This is the console face of a rowing machine: it holds the stroke counter, parks the handle and closes the opening in a tube frame, 110 mm wide inside, above the fan. Take the point midway between two M5 threads, 76 mm apart, in a steel cross plate as datum, with distances up the slope and off that plate's face. A tab with its face 12.5 mm below takes a tapping screw at 178 up. The handle's 33 mm grips park with their axis 30 mm off, and the strap draws them in with up to 10 N, about 25 degrees toward the upper side. A strap pulley, 44 mm across and 28 mm wide, centred 3 mm up and 17 mm below the face, comes through. The counter's body, 79.7 x 103.7 mm, is centred 121 up, and must come out by hand for a new cell; its back plate is 79.4 mm wide and 2 mm thick and lies 11 to 9 mm below the face. A cage covers the fan from 68 up, its edge 15 mm or more below the face. Between it and the cross plate's edge, at 64 up, fingers could reach the fan, 47 mm below the face, through the counter's opening while the counter is out; 4 mm steel plates line the frame's sides there, 102 mm apart. 20,000 a year.

So many functions on one face suit one moulding. It is ABS, which takes snap fingers and hooks well, with a 2.5 mm wall.

Two hollow hooks, 26 mm wide, stand over the M5 threads, so the handle's pull goes straight into the cross plate. Each has a cradle of the grip's own 16.5 mm radius and a horn on its upper side. The screws sit in the hooks, under the parked handle.

The counter drops into an 80 x 104 mm bay. Two fingers, 10 mm wide, hook 0.6 mm over its back plate. Their barbs have ramps of about 30 degrees on the holding side, so a firm pull lets the counter out.

The pulley gets a 36 x 42 mm window. Just past the cross plate's edge a wall 94 mm wide hangs 43 mm down and keeps fingers from the fan. A boss reaches down 12.5 mm to the tab. Skirts close the lower corners.

The part in CadQuery (millimetres):

```python
"""Panel. The brief's datum is at (0, -40, 25) here; y runs up the slope, z off the cross plate."""

import cadquery as cq
from math import radians, tan

SIDES = (-1, 1)  # left, right
WALL, DRAFT = 2.5, 1  # mouldings
PILOT = 3.3
LOOP_DEEP = 50
LOOP_WIDE = 25
LOOP_Y = 67.5
LOOP_TOP = 118
INSIDE = LOOP_Y - LOOP_WIDE / 2
TAB_WIDE = 22
TAB_HOLE = 34
FORK_HALF = 16
PANEL_Z, PANEL_HALF, PANEL_FROM, WINDOW = LOOP_DEEP / 2, 62, -75, (-54, -12)
BRIDGE_TO, GUARD = 24, (94, 2.2, 43)  # a wall under the panel keeps fingers from the fan
HANDLE_AT, HOOK_Y, HOOK_WIDE = (-40, 55), 38, 26
GRIP_D = 33
COUNTER_AT = 81
BAY = (80, 104)
BACK_Z = -13.5
BACK_T = 2
PANEL_TAB_AT = LOOP_TOP + (INSIDE**2 - (TAB_WIDE / 2) ** 2) ** 0.5


def peg(d, start, end, draft=DRAFT):
    """A drafted boss or core pin, d across at its end."""
    wide = d / 2 + abs(end - start) * tan(radians(draft))
    return (
        cq.Workplane("XZ")
        .polyline([(0, start), (wide, start), (d / 2, end), (0, end)])
        .close()
        .revolve(360, (0, 0, 0), (0, 1, 0))
    )


HOOK_TOP = [(-3, -8), (-16, 27.5), (-26, 27.5), (-55, 16), (-80.5, -8)]


def hook_body(wall=0):
    """A hook of the handle rest, or the room in it."""
    base = PANEL_Z + WALL
    profile = cq.Workplane("YZ", origin=(-20, 0, base)).polyline(HOOK_TOP).close()
    if wall:
        profile = profile.offset2D(-wall)
    body = profile.extrude(40).edges("|X").edges(">>Y[1] or >>Y[3]").fillet(3 - 0.8 * wall)
    sides = (
        cq.Workplane("XY", origin=(0, HANDLE_AT[0], PANEL_Z))
        .rect(HOOK_WIDE - 2 * wall, 120)
        .extrude(35, taper=3)
    )
    grip = cq.Workplane("YZ", origin=(-20, *HANDLE_AT)).circle(GRIP_D / 2 + wall).extrude(40)
    body = body.intersect(sides).cut(grip)
    if wall:
        body = body.cut(peg(15, 60, PANEL_Z - 1).translate((0, HANDLE_AT[0], 0)))
    return body


FINGER_Z = PANEL_Z + WALL + BACK_Z + BACK_T
BARB_Z = FINGER_Z + 1


def panel_fingers():
    """They spring over the counter's back, and their 30 degree ramps let it out again for a new cell."""
    x = BAY[0] / 2
    return (
        cq.Workplane("XZ", origin=(0, COUNTER_AT + 5, 0))
        .polyline([
            (x, PANEL_Z + 1),
            (x + 1.4, PANEL_Z + 1),
            (x + 1.2, FINGER_Z - 0.5),
            (x, FINGER_Z - 0.5),
            (x - 0.9, BARB_Z),
            (x, BARB_Z + 2.4),
        ])
        .close()
        .extrude(10)
        .mirror("YZ", union=True)
    )


panel_long = LOOP_TOP + PANEL_HALF - PANEL_FROM
part = (
    cq.Workplane("XY", origin=(0, PANEL_FROM + panel_long / 2, PANEL_Z))
    .rect(2 * PANEL_HALF, panel_long)
    .extrude(WALL)
    .edges("|Z and <Y")
    .fillet(1)
    .edges("|Z and >Y")
    .fillet(PANEL_HALF - 0.5)
)

for s in SIDES:
    seat = (s * HOOK_Y, HANDLE_AT[0], 0)
    part = part.union(hook_body().translate((s * HOOK_Y, 0, 0)))
    part = part.cut(hook_body(WALL).translate((s * HOOK_Y, 0, 0)))
    part = part.cut(peg(10.4, 60, PANEL_Z + WALL).translate(seat))
    part = part.cut(cq.Workplane("XY", origin=(0, 0, PANEL_Z)).circle(2.75).extrude(WALL).translate(seat))

for long, wide, y in ((*BAY, COUNTER_AT), (2 * FORK_HALF + 4, WINDOW[1] - WINDOW[0], sum(WINDOW) / 2)):
    window = cq.Workplane("XY", origin=(0, y, PANEL_Z)).rect(long, wide).extrude(WALL).edges("|Z").fillet(3)
    part = part.cut(window)

# skirts close the lower corners, where the frame's tubes bend down
wedge = (
    cq.Workplane("YZ", origin=(-70, 0, 0))
    .polyline([(-20, PANEL_Z), (PANEL_FROM + 1, PANEL_Z), (-57, 9)])
    .close()
    .extrude(140)
)
for s in SIDES:
    skirt = (
        cq.Workplane("XY", origin=(s * (PANEL_HALF - 1.5), -41, PANEL_Z))
        .rect(WALL, 70)
        .extrude(-18, taper=DRAFT)
    )
    part = part.union(skirt.intersect(wedge))

part = part.union(panel_fingers())

guard = (
    cq.Workplane("XY", origin=(0, BRIDGE_TO + GUARD[1] / 2 + 0.6, PANEL_Z))
    .rect(*GUARD[:2])
    .extrude(-GUARD[2], taper=0.5)
)
part = part.union(guard)

tab = (0, PANEL_TAB_AT - TAB_HOLE, 0)
part = part.union(peg(8.4, PANEL_Z, LOOP_WIDE / 2).translate(tab))
part = part.cut(peg(PILOT - 0.1, LOOP_WIDE / 2, PANEL_Z, 0.5).translate(tab))

result = part
```
